Design the outer frame of a vacuum oven's glass door, 600 a year. The datum is the middle of its outer face.

- The shut door stands partly in a recess 263 wide and 268 high. Beside the door, two hinge leaves stand 3 mm proud of the recess's left wall.
- The pane with its corner pads, 231.6 x 256.6, enters from behind. Four springs at x ±104.8, height ±117.3 push it rearward with 14 N each. Two retainers hold it, with M3 threads at x ±70, height ±117.3.
- Users look into a 194 mm square opening.
- Hinge knuckles lie against the left edge, x -128, with M4 threads 10 mm behind the face at heights -78.2, -67.2, 102.8 and 113.8.
- A latch bush, 9 mm in diameter and 23.6 long, sits at x 120, height 0, 0.3 mm proud at both ends. The latch pulls rearward with 28 N.
- The handle's 3 mm stop pin travels a quarter turn, 9 mm from the bush's axis, from below it to its left.
- Two rubber buffers with 2.9 mm tapping screws sit at x -113.5, height ±104.

Vacuum force bypasses the frame.

Springs, latch, hinges and buffers load this frame only lightly, so 1.2 mm DC01 is enough if it is folded deep. Beside the window, the latch pulls with 28 N midway between springs 234.6 mm apart: 28 x 234.6 / 4 = 1,640 N·mm. The 23 mm wide face strip alone would see 297 MPa, even without its latch hole. The 23 mm deep side wall alone brings that to 16 MPa.

The frame is 256 x 263 mm, which leaves 3.5 mm at the sides of the recess and 2.5 mm above and below. The hinge leaves take 3 mm of the left gap, so only 0.5 mm stays free there. The window, 210 x 204 mm, is larger than the opening behind it. Left and right walls end in lips turned 10 mm inward. They leave 236 mm between them, so the padded pane still passes.

The latch bush goes through the face and a notch in the right lip. Held at two places, it resists the tilt from the cam. An arc slot 4 mm wide stops the handle at both ends of its quarter turn.

The frame is laser cut and bent, with reliefs where the folds meet. The bush's hole and notch end about 1 mm from the bends, which would pull them out of round, so both are milled in one setting after bending. The bush is then silver-brazed into them, which holds it against the latch's pull. Its bore is plugged, and the frame is powder coated.

The model, in FreeCAD:

```python
"""Door frame."""

import math

import FreeCAD as App
import Part
from FreeCAD import Vector

SHEET = 1.2
DOOR_W = 256
DOOR_H = 263
DOOR_T = 23
LIP = 10
WINDOW = (210, 204)
DOOR_Y = -17
BUFFERS = [(-113.5, y) for y in (-104, 104)]
PANE_H = 253
PAD = 22
PAD_EDGE = 1.8
SPRING_Y = PANE_H / 2 + PAD_EDGE - PAD / 2
DOOR_SCREWS = [(x, y) for y in (SPRING_Y, -SPRING_Y) for x in (-70, 70)]
HINGE_Y = -7
HINGE_Z = (-125, 56)
LEAF_H = 23
KNUCKLE_SCREWS = (23, 34)
THRUST = 0.8
LATCH_X = 120
BUSH_D = 9
STOP_R = 9
STOP_SLOT = 3.2


def bent(corners, t=SHEET):
    """Section of a folded sheet. The metal lies left of the corners; the inside radius is one thickness."""
    # every fold is a square turn to the left
    ways = [(b - a).normalize() for a, b in zip(corners, corners[1:])]

    def side(start, end, radius):
        edges = []
        for corner, u, v in zip(corners[1:-1], ways, ways[1:]):
            centre = corner + (v - u) * (2 * t)
            first = centre - v * radius
            middle = centre + (u - v).normalize() * radius
            last = centre + u * radius
            edges += [Part.makeLine(start, first), Part.Arc(first, middle, last).toShape()]
            start = last
        return edges + [Part.makeLine(start, end)]

    start, end = corners[0], corners[-1]
    inner_start = start + ways[1] * t
    inner_end = end - ways[-2] * t
    edges = side(start, end, 2 * t)
    edges.append(Part.makeLine(end, inner_end))
    edges += reversed(side(inner_start, inner_end, t))
    edges.append(Part.makeLine(inner_start, start))
    return Part.Face(Part.Wire(edges))


def channel(half, web, tips):
    """Section of a U: half its outside width, and the heights of its web's outside and of its tips."""
    y = half if tips < web else -half
    return bent([Vector(0, y, tips), Vector(0, y, web), Vector(0, -y, web), Vector(0, -y, tips)])


def quarter_slot(radius, start, width):
    """The way of a 3 mm stop pin through a quarter turn."""
    trim = (width - STOP_SLOT) / 2 / radius
    a = math.radians(start) + trim
    b = math.radians(start + 90) - trim

    def polar(r, angle):
        return Vector(r * math.cos(angle), r * math.sin(angle), 0)

    inner, outer = radius - width / 2, radius + width / 2
    middle = (a + b) / 2
    arcs = [
        Part.Arc(polar(outer, a), polar(outer, middle), polar(outer, b)),
        Part.Arc(polar(outer, b), polar(radius, b) + polar(width / 2, b + math.pi / 2), polar(inner, b)),
        Part.Arc(polar(inner, b), polar(inner, middle), polar(inner, a)),
        Part.Arc(polar(inner, a), polar(radius, a) - polar(width / 2, a + math.pi / 2), polar(outer, a)),
    ]
    return Part.Face(Part.Wire([arc.toShape() for arc in arcs]))


def hole(position, radius):
    """Drill along z through the whole depth of the door."""
    return Part.makeCylinder(radius, DOOR_T + 2, Vector(*position, -DOOR_T - 1))


x, y = DOOR_W / 2, DOOR_H / 2
section = bent([
    Vector(x - LIP, -y, -DOOR_T),
    Vector(x, -y, -DOOR_T),
    Vector(x, -y, 0),
    Vector(-x, -y, 0),
    Vector(-x, -y, -DOOR_T),
    Vector(LIP - x, -y, -DOOR_T),
])
frame = section.extrude(Vector(0, DOOR_H, 0))

# room for the top and bottom bends
cuts = [
    Part.makeBox(DOOR_W, 4 * SHEET, 6 * SHEET, Vector(-x, end - 2 * SHEET, -3 * SHEET))
    for end in (-y, y)
]

# mitres of the lips
mitre = Part.Face(Part.makePolygon([
    Vector(x - 2 * SHEET, y - 2 * SHEET, -DOOR_T),
    Vector(x - 2 * SHEET, y, -DOOR_T),
    Vector(x - LIP, y, -DOOR_T),
    Vector(x - LIP, y - LIP, -DOOR_T),
    Vector(x - 2 * SHEET, y - 2 * SHEET, -DOOR_T),
])).extrude(Vector(0, 0, SHEET))
mitres = [mitre, mitre.mirror(Vector(0, 0, 0), Vector(1, 0, 0))]
mitres += [m.mirror(Vector(0, 0, 0), Vector(0, 1, 0)) for m in mitres]
frame = frame.cut(cuts + mitres)

half = x - 2 * SHEET - 0.3
ends = channel(y, 0, -DOOR_T).translated(Vector(-half, 0, 0)).extrude(Vector(2 * half, 0, 0))
frame = frame.fuse(ends).removeSplitter()

window = Part.makeBox(*WINDOW, SHEET, Vector(-WINDOW[0] / 2, -WINDOW[1] / 2, -SHEET))
window = window.makeFillet(10, [e for e in window.Edges if abs(e.Length - SHEET) < 1e-6])
slot = quarter_slot(STOP_R, 180, 4).translated(Vector(LATCH_X, 0, -SHEET))  # stops the handle
cuts = [window, slot.extrude(Vector(0, 0, SHEET))]
cuts += [hole(p, 1.7) for p in DOOR_SCREWS]
cuts += [hole(p, 1.1) for p in BUFFERS]
cuts.append(hole((LATCH_X, 0), BUSH_D / 2 + 0.05))
cuts += [
    Part.makeCylinder(
        2.25, 2 * SHEET, Vector(-x, z + LEAF_H + THRUST + s, DOOR_Y - HINGE_Y), Vector(1, 0, 0)
    )
    for z in HINGE_Z
    for s in KNUCKLE_SCREWS
]

result = frame.cut(cuts).removeSplitter()
Part.show(result)
```
